This part carries the drive shaft of a robot's track outside a sealed body, so that belt pull stays off the gearbox.

Datum: outer face of the 8 mm side plate, outward positive.
- The plate has a 40 mm bore. The gearbox's spigot fills it from inside up to -5 mm.
- Four M5 screws on a 52 mm circle, at 45°, pass through to the gearbox.
- The shaft is 22 mm across up to +15.5 mm. It then carries two 6002 bearings (15 × 32 × 9), starting at +17 and +33 mm.
- The toothed wheel and belt start at +11 mm. The wheel has a 58 mm recess, closed at +49 mm.
- Load: 714 N across the shaft at +48.5 mm.
- Dust and spray must not pass along the shaft.
- 600 a year.

The wheel's recess lets me place both bearings almost under the load. A 40 mm barrel reaches to +47 mm, 2 mm short of the recess's end. The outer bearing, 11 mm from the load, takes 714 × 27 / 16 = 1,205 N.

I turn the hub from 6061-T6. Both bearings sit in one 32 mm bore made in a single chucking, so they line up. The inner one rests on a shoulder, and a circlip holds the outer. The barrel's wall is 4 mm, and bending there stays near 6 MPa.

A 4 mm spigot centres the hub in the plate and clears the gearbox's spigot by 1 mm. The flange is 66 mm across and 6 mm thick; with low screw heads it stays about 2 mm clear of the wheel. A 35 mm seat at the body end takes a standard lip seal on the 22 mm shaft.

The part in build123d (millimetres):

```python
"""Hub. z points outward from the robot's middle; the side plate's outer face, the datum, lies at z = PLATE_OUT = 186."""

import math
from build123d import *

SIDES = RIGHT, LEFT = (-1, 1)
CLEAR = {3: 3.4, 4: 4.5, 5: 5.5, 6: 6.6}  # clearance holes
LEAD_IN = 0.5
B6002 = (15, 32, 9, 20.4)
CIRCLIP_GROOVE = 33.7
CIRCLIP_SLOT = 1.3
SPACER_L = 7
TUB_Y = 178
PLATE_T = 8
PLATE_OUT = TUB_Y + PLATE_T
GEAR_PCD = 52
GEAR_SPIGOT = 40
HUB_FLANGE_D, HUB_FLANGE_T, HUB_D, HUB_SPIGOT_L, HUB_END, HUB_THROAT = 66, 6, 40, 4, 233, 26
SEAL = (22, 35, 7)
HUB_START, INNER_BEARING = PLATE_OUT - HUB_SPIGOT_L, 203
DRIVE_BEARINGS = (INNER_BEARING, INNER_BEARING + B6002[2] + SPACER_L)
UP, DOWN = (Align.CENTER, Align.CENTER, Align.MIN), (Align.CENTER, Align.CENTER, Align.MAX)
X, Y, Z = Vector(1, 0, 0), Vector(0, 1, 0), Vector(0, 0, 1)


def at(point, axis=Z, across=None):
    """A place at point whose z lies along axis."""
    axis = Vector(axis)
    return Location(Plane(origin=point, z_dir=axis, x_dir=across or (Y if abs(axis.X) > 0.9 else X)))


def holes(points, out, d, depth):
    """Holes that go in at points on a face that looks along out."""
    with Locations(*[at(p, out) for p in points]):
        Cylinder(d / 2, depth, align=DOWN, mode=Mode.SUBTRACT)


def on(z, points):
    return [(x, y, z) for x, y in points]


def ring_of(pcd, centre=(0, 0)):
    """Four places at 45 degrees on a pitch circle."""
    half = pcd / 2 * math.cos(math.radians(45))
    return [(centre[0] + u * half, centre[1] + v * half) for u in SIDES for v in SIDES]


def outline(points, plane=Plane.XY, radius=0):
    """A polygon as a sketch, its corners rounded."""
    with BuildSketch(plane) as sketch:
        Polygon(*points, align=None)
        if radius:
            fillet(sketch.vertices(), radius)
    return sketch.sketch


def half_section(points):
    """Points (radius, z) as a sketch to revolve about z."""
    return outline(points, Plane.XZ)


HUB_SEAL_END, HUB_CLIP = HUB_START + SEAL[2] + 0.5, DRIVE_BEARINGS[1] + B6002[2]
HUB_OUTSIDE = [(GEAR_SPIGOT / 2 - LEAD_IN, HUB_START), (GEAR_SPIGOT / 2 - 0.02, HUB_START + LEAD_IN), (GEAR_SPIGOT / 2 - 0.02, PLATE_OUT), (HUB_FLANGE_D / 2, PLATE_OUT),
               (HUB_FLANGE_D / 2, PLATE_OUT + HUB_FLANGE_T), (HUB_D / 2, PLATE_OUT + HUB_FLANGE_T), (HUB_D / 2, HUB_END - LEAD_IN), (HUB_D / 2 - LEAD_IN, HUB_END)]
HUB_INSIDE = [(B6002[1] / 2 + LEAD_IN, HUB_END), (B6002[1] / 2, HUB_END - LEAD_IN), (B6002[1] / 2, INNER_BEARING), (HUB_THROAT / 2, INNER_BEARING),
              (HUB_THROAT / 2, HUB_SEAL_END), (SEAL[1] / 2, HUB_SEAL_END), (SEAL[1] / 2, HUB_START + LEAD_IN), (SEAL[1] / 2 + LEAD_IN, HUB_START)]

with BuildPart() as hub:
    revolve(half_section(HUB_OUTSIDE + HUB_INSIDE), Axis.Z)
    with Locations((0, 0, HUB_CLIP)):
        Cylinder(CIRCLIP_GROOVE / 2, CIRCLIP_SLOT, align=UP, mode=Mode.SUBTRACT)
    holes(on(PLATE_OUT + HUB_FLANGE_T, ring_of(GEAR_PCD)), Z, CLEAR[5], HUB_FLANGE_T)

result = hub.part
```
